Two upright plates, 240 a year, form the sides of a grinder's welded drive box, and each carries one wheel. Taking the axle's centre as datum: a bearing housing with a 79.97 mm pilot is held by six M8 screws on a 108 mm circle; the gearmotor's axis lies 77.9 mm above and 45 mm ahead on one side of the machine, 45 mm behind on the other, and its mount has 6 mm dowels 45 mm to each side and 24 mm above that axis, with M8 screws 14 mm above and below each dowel. A 56 mm hose enters at 55 mm ahead and 169 up, a 62 mm dust tube at 33 behind and 172 up, and the box's roof is at 212 up. The box's rear cover lies against the plate's edge at 103 behind, with M4 screws at 5 below and at 65 and 185 up. The wheel, 250 mm in diameter, loads the plate with 3.0 kN at 110 mm outside it; the machine is also tipped back on its wheels.

Flat 8 mm S235, laser cut, does for a plate that the box stiffens along its edges. The wheel's overhang brings 3.0 kN × 110 mm = 330 N m. Shared by six screws at 54 mm radius, that is at most 2.1 kN each, which an M8 thread in 8 mm of steel bears.

The two motors sit on opposite sides of their axles, yet one plate serves both. Both mounts' patterns are cut in it and share the middle row, so there are three dowel holes and six screw holes.

The gears' centre distance depends on the axle's bore and the dowel holes. Welding would shift them, so the bore is cut undersize and finished to 80 mm with the dowel holes in one set-up of the welded frame.

Below the axle every corner lies within 107 mm of its centre, so the 125 mm tyre touches first, however far the machine is tipped. The rear edge has three M4 threads for a cover.

The model, in build123d:

```python
"""Side plate."""

import math
from functools import cache
from build123d import *

LEFT, RIGHT = SIDES = (-1, 1)
NOD = 1.5  # degrees that the grinding head, where the dust hose starts, hangs nose down
CLEAR = {3: 3.4, 4: 4.5, 5: 5.5, 6: 6.6, 8: 9, 10: 11, 12: 13.5, 16: 18.5}


def polar(r, angle):
    return r * math.cos(math.radians(angle)), r * math.sin(math.radians(angle))


def circle_of(r, count, start=0):
    return [polar(r, start + 360 * k / count) for k in range(count)]


def grid(xs, ys):
    return [(x, y) for x in xs for y in ys]


PORT_AT = (320, 300, 266)
PORT_RISE = 5
HOSE_D = 56
HOSE_RUN = 110
HOSE_BEND = 60
RAIL_Z = 387
BOX_Y = 230
BOX_T = 8
BOX_BACK = 650
BOX_TOP = 337
BOX_FRONT = [(442, BOX_TOP), (442, 160), (492, 48), (615, 48)]
BOX_KNEE = (BOX_BACK, 100)  # the rear corner stays inside the tyres, however far the machine is tipped
DUCT_H = 80
OUTLET = (580, BOX_TOP - DUCT_H / 2)
COVER_SCREWS = grid((-BOX_Y - BOX_T / 2, BOX_Y + BOX_T / 2), (120, 190, 310))
AXLE_X = 547
WHEEL_R = 125
WHEEL_MODULE, Z_PINION, Z_WHEEL = 2.5, 18, 54
PINION_ANGLE = 120
PINION = polar(WHEEL_MODULE * (Z_PINION + Z_WHEEL) / 2, PINION_ANGLE)
HOUSING_SCREWS = circle_of(54, 6)
MOUNT_SCREWS = grid((-45, 45), (10, 38))
MOUNT_DOWELS = grid((-45, 45), (24,))
HUNG = Pos(0, 0, RAIL_Z) * Rot(0, -NOD, 0) * Pos(0, 0, -RAIL_Z)
BACK = Location(Plane.YZ)


def point(frame, x=0, y=0, z=0):
    return list((frame * Pos(x, y, z)).position)


def port_place(s):
    return Pos(PORT_AT[0], s * PORT_AT[1], PORT_AT[2]) * Rot(0, -PORT_RISE, 0)


HOSE_HOLE = point(HUNG * port_place(LEFT), HOSE_RUN + HOSE_BEND)[::2]
ORIGIN = [(0, 0)]
TOP = (Align.CENTER, Align.CENTER, Align.MAX)
CUT = Mode.SUBTRACT


def up(z):
    return Pos(0, 0, z)


def around(centres, spots):
    return [(a + x, b + y) for a, b in centres for x, y in spots]


def on(place, spots=ORIGIN):
    return [place * Pos(x, y) for x, y in spots]


def outline(corners, radius=0, plane=Plane.XY):
    """A face through corners (x, y) or (x, y, radius)."""
    corners = [(Vector(c[0], c[1]), c[2] if len(c) > 2 else radius) for c in corners]
    if sum(a.cross(b).Z for (a, _), (b, _) in zip(corners, corners[1:] + corners[:1])) < 0:
        corners.reverse()
    ends, edges = [], []
    for k, (p, r) in enumerate(corners):
        a, b = (corners[k - 1][0] - p).normalized(), (corners[(k + 1) % len(corners)][0] - p).normalized()
        half = math.acos(max(-1, min(1, a.dot(b)))) / 2
        ends.append((p + a * (r / math.tan(half)), p + b * (r / math.tan(half))))
        if r:
            edges.append(Edge.make_three_point_arc(ends[-1][0], p + (a + b).normalized() * (r / math.sin(half) - r), ends[-1][1]))
    edges += [Edge.make_line(ends[k - 1][1], ends[k][0]) for k in range(len(ends)) if (ends[k - 1][1] - ends[k][0]).length > 1e-6]
    face = Face(Wire(edges))
    return plane * (face if face.normal_at().Z > 0 else -face)


def holes(place, spots, d, depth):
    with Locations(*on(place, spots)):
        Cylinder(d / 2, depth, align=TOP, mode=CUT)


AXLE = (AXLE_X, WHEEL_R)


def beside_pinions(spots):
    """The holes of both motor mounts in a side plate; they share the middle row."""
    return sorted({(round(x, 3), z) for x, z in around([(AXLE_X + s * PINION[0], WHEEL_R + PINION[1]) for s in SIDES], spots)})


@cache
def make_side_plate():
    """The axle's bore and the dowel holes set the gears' centre distance.

    x runs to the rear and y up from the floor; the axle's centre is at (547, 125), not at the origin.
    """
    with BuildPart() as part:
        extrude(outline([*BOX_FRONT, (*BOX_KNEE, 4), (BOX_BACK, BOX_TOP)]), BOX_T)
        holes(up(BOX_T), [AXLE], 80, BOX_T)
        holes(up(BOX_T), around([AXLE], HOUSING_SCREWS), 8, BOX_T)
        holes(up(BOX_T), beside_pinions(MOUNT_SCREWS), CLEAR[8], BOX_T)
        holes(up(BOX_T), beside_pinions(MOUNT_DOWELS), 6.03, BOX_T)
        holes(up(BOX_T), [HOSE_HOLE], HOSE_D + 0.2, BOX_T)
        holes(up(BOX_T), [OUTLET], 62.4, BOX_T)
        holes(Pos(BOX_BACK, 0, BOX_T / 2) * BACK, [(z, 0) for _, z in COVER_SCREWS[:3]], 4, 13)
    return part.part


result = make_side_plate()
```
